One section of a slim steering gearmotor, 62 mm across, has to be both its outer wall and the fixed ring gear of the first planetary stage.

Datum: the motor housing's top face, z up.
- Motor housing: that face is 58.96 mm across; its 62 mm shoulder lies at z = −4.
- Next housing: a 58.96 mm spigot with its end face at z = 12.2; its 62 mm shoulder lies at 13.9.
- Planets: three, 24 teeth, module 0.7, 20°, on a 14.7 mm radius, from z = 0.7 to 8.7.
- Four M3 tie screws pass through on a 54 mm circle and clamp the whole stack.

The planets turn the ring with 1.4 N m at most. The stack must stay square when tightened, and grease must stay in. The outside is visible and gets damp. Needed: 600 a year.

The planets settle the teeth: 2 × 14.7 / 0.7 + 24 = 66, internal. The tooth load is only some 20 N per planet, so what counts is a thin wall that stays round under the tie screws. Between tooth roots and screw holes there is just 1.4 mm. I cut the teeth straight into a 42CrMo4 ring, which saves a separate insert there is no room for.

It is turned, and the teeth are broached right through, as both ends are open. The toothed part is 12.2 mm high, from face to face of its neighbours. Those two wide faces, where the screws pass, carry all the clamping. A thin film of flange sealant on each keeps the grease in and the damp out.

A thin 62 mm skirt reaches over each neighbour, 3.8 mm down and 1.5 mm up, and centres it in a 59 mm bore. Both skirts end 0.2 mm short of the neighbours' shoulders. If they touched first, the stack could tilt. The outside is painted.

The part in build123d (millimetres):

```python
"""Lower ring housing.

z = 0 is the end of the lower skirt, 3.8 mm below the motor housing's top face.
Z_ sizes are heights above the floor, where that face lies at 100.3.
"""

from math import acos, atan2, cos, degrees, pi, radians, sin, tan
from typing import NamedTuple
from build123d import *

class Turned(NamedTuple):
    """A stepped round piece. Each step is (diameter, station where it ends); the piece's z = 0 is at start."""
    start: float
    outside: list
    inside: list = ()
    edge: float = 0.5  # lead-in chamfer on every outer corner
    taper: tuple = ()  # a seal's lead-in, in place of one such chamfer: side (1 outside, -1 bore), station, diameter there, angle

    @property
    def length(self):
        return self.outside[-1][1] - self.start


class Holes(NamedTuple):
    """Equal holes along z from a face: "drill", "ream", "tap", or "slot" for a dowel. A negative depth goes down."""
    kind: str
    d: float
    spots: list
    face: float
    depth: float
    blind: bool = False
    counterbore: tuple = ()  # diameter, depth
    countersink: float = 0


class Gear(NamedTuple):
    module: float
    teeth: int
    backlash: float  # taken off each tooth's thickness
    internal: bool = False

    @property
    def pitch_r(self):
        return self.module * self.teeth / 2

    @property
    def tip_d(self):
        return self.module * (self.teeth + (-2 if self.internal else 2))


def polar(r, angle):
    return r * cos(radians(angle)), r * sin(radians(angle))


def ring_of(circle_d, count, first=0):
    return [polar(circle_d / 2, first + 360 * k / count) for k in range(count)]


DOWEL_FLOAT = 0.3
MOUTH = 0.3  # chamfer of tapped and reamed holes
DRILL_POINT = 140
PRESSURE_ANGLE = 20
PITCH = {3: 0.5, 4: 0.7, 5: 0.8, 6: 1, 8: 1.25, 16: 1.5}  # ISO 261; M16 is a fine thread
MOTOR_D, SPIGOT_D, SPIGOT_L = 62, 59, 1.5
Z_LOWER_RING = 96.5
Z_UPPER_RING = 114
S_ANNULUS = Gear(0.7, 66, 0.04, True)
S_PLANET_W = 8
S_CARRIER_T = 5
S_PLAY = 0.2
Z_PLANETS = [101 + k * (S_PLANET_W + S_CARRIER_T + 2 * S_PLAY) for k in range(3)]
THRUST_PLATE = (44, 16, 0.5)
Z_HOUSING_TOP = Z_PLANETS[0] - S_PLAY - THRUST_PLATE[2]
TIE_SCREWS = ring_of(54, 4, 45)
TIE_HOLE = 3.2
LOWER_RING = Turned(Z_LOWER_RING, [(MOTOR_D, Z_UPPER_RING)],
                    [(SPIGOT_D, Z_HOUSING_TOP), (S_ANNULUS.tip_d, Z_UPPER_RING - SPIGOT_L), (SPIGOT_D, Z_UPPER_RING)], 0.3)
LOWER_RING_HOLES = [Holes("drill", TIE_HOLE, TIE_SCREWS, Z_HOUSING_TOP - Z_LOWER_RING, Z_UPPER_RING - SPIGOT_L - Z_HOUSING_TOP)]


def step_points(piece, side):
    """(radius, z) along the outside (side 1) or the bore (side -1), with the outer corners chamfered."""
    steps = (piece.outside if side > 0 else piece.inside) or [(0, piece.outside[-1][1])]
    points, low = [], 0
    for k, (d, end) in enumerate(steps):
        r, high = d / 2, end - piece.start
        rises = [side * (r - steps[n][0] / 2) if 0 <= n < len(steps) else r for n in (k - 1, k + 1)]
        first, last = [min(piece.edge, rise / 2.5) if r and rise > 0.2 else 0 for rise in rises]
        run = first
        if piece.taper[:2] == (side, piece.start + low):
            first = abs(r - piece.taper[2] / 2)
            run = first / tan(radians(piece.taper[3]))
        points += [(r - side * first, low), (r, low + run)] if first else [(r, low)]
        points += [(r, high - last), (r - side * last, high)] if last else [(r, high)]
        low = high
    return points


def half_section(points):
    with BuildSketch(Plane.XZ) as section:
        with BuildLine():
            Polyline(*points, close=True)
        make_face()
    return section.sketch


def turned_section(piece):
    return half_section(step_points(piece, 1) + step_points(piece, -1)[::-1])


def pilot_drill(holes):
    """Diameter and full depth of the drill that opens these holes."""
    deep = abs(holes.depth)
    if holes.kind == "tap":
        return round(holes.d - PITCH[holes.d] + 0.001, 1), deep + 1.6 * PITCH[holes.d] * holes.blind
    return (round(holes.d - 0.2, 1), deep + 0.6 * holes.blind) if holes.kind in ("ream", "slot") else (holes.d, deep)


def mouth_d(holes):
    return holes.countersink or (holes.d + 2 * MOUTH if holes.kind != "drill" else 0)


def hole_shape(holes):
    """One hole, from its face at z = 0: counterbore or chamfer, barrel and drill point. A slot is drawn out along x."""
    r, deep, way = holes.d / 2, abs(holes.depth), holes.depth / abs(holes.depth)
    if holes.counterbore:
        points = [(holes.counterbore[0] / 2, 0), (holes.counterbore[0] / 2, holes.counterbore[1]), (r, holes.counterbore[1])]
    else:
        points = [(mouth_d(holes) / 2, 0), (r, mouth_d(holes) / 2 - r)] if mouth_d(holes) else [(r, 0)]
    drill_d, drill_deep = pilot_drill(holes)
    if holes.blind:
        points += [(r, deep), (drill_d / 2, deep), (drill_d / 2, drill_deep), (0, drill_deep + drill_d / 2 / tan(radians(DRILL_POINT / 2)))]
    else:
        points += [(r, deep), (0, deep)]
    with BuildPart() as hole:
        revolve(half_section([(0, 0)] + [(x, way * z) for x, z in points]), Axis.Z)
        if holes.kind == "slot":
            with BuildSketch():
                SlotCenterToCenter(DOWEL_FLOAT, holes.d)
            extrude(amount=holes.depth)
            for z, width in ((0, mouth_d(holes)), (way * MOUTH, holes.d)):
                with BuildSketch(Plane.XY.offset(z)):
                    SlotCenterToCenter(DOWEL_FLOAT, width)
            loft(ruled=True)
    return hole.part


def drill(hole_sets, plane=Plane.XY):
    for holes in hole_sets:
        shape = hole_shape(holes)
        with Locations(*[plane.location * Pos(x, y, holes.face) * Rot(0, 0, degrees(atan2(y, x)) if holes.kind == "slot" else 0) for x, y in holes.spots]):
            add(shape, mode=Mode.SUBTRACT)


def flank(gear, count=3):
    """(radius, half angle of the tooth) from root to tip. For an internal gear it is the tooth space, which lies on +x."""
    alpha, r, m = radians(PRESSURE_ANGLE), gear.pitch_r, gear.module
    base = r * cos(alpha)
    low, high = (r - m - 0.05, r + 1.25 * m) if gear.internal else (r - 1.25 * m, r + m)
    half = (pi * m / 2 + (gear.backlash if gear.internal else -gear.backlash)) / (2 * r) + tan(alpha) - alpha
    start = max(low, base)
    radii = [start + (high - start) * (k / (count - 1)) ** 1.3 for k in range(count)]
    curve = [(x, degrees(half - tan(acos(base / x)) + acos(base / x))) for x in radii]
    return [(low, curve[0][1])] * (low < base) + curve


def gear_outline(gear):
    """Involute teeth, one of them on +x."""
    side, step = flank(gear), 360 / gear.teeth
    with BuildSketch() as outline:
        with BuildLine() as tooth:
            for way in (-1, 1):
                points = [polar(r, way * a) for r, a in side]
                ThreePointArc(*points[-3:])
                if len(points) > 3:
                    Line(*points[:2])
            Line(polar(side[-1][0], -side[-1][1]), polar(*side[-1]))
            Line(polar(*side[0]), polar(side[0][0], step - side[0][1]))
        make_face([edge.rotate(Axis.Z, k * step) for k in range(gear.teeth) for edge in tooth.edges()])
    return outline.sketch


def tooth_gaps(gear):
    with BuildSketch() as gaps:
        Circle(gear.tip_d / 2 + 1)
        add(gear_outline(gear), mode=Mode.SUBTRACT)
    return gaps.sketch


def cut_teeth(gear, low, high):
    cut = gear_outline(gear) if gear.internal else tooth_gaps(gear)
    extrude(Pos(0, 0, low) * cut, amount=high - low, dir=(0, 0, 1), mode=Mode.SUBTRACT)


def turned_gear(piece, gear, *hole_sets, low=0, high=None):
    with BuildPart() as part:
        revolve(turned_section(piece), Axis.Z)
        cut_teeth(gear, low, high or piece.length)
        drill(hole_sets)
    return part.part


result = turned_gear(LOWER_RING, S_ANNULUS, *LOWER_RING_HOLES)
```
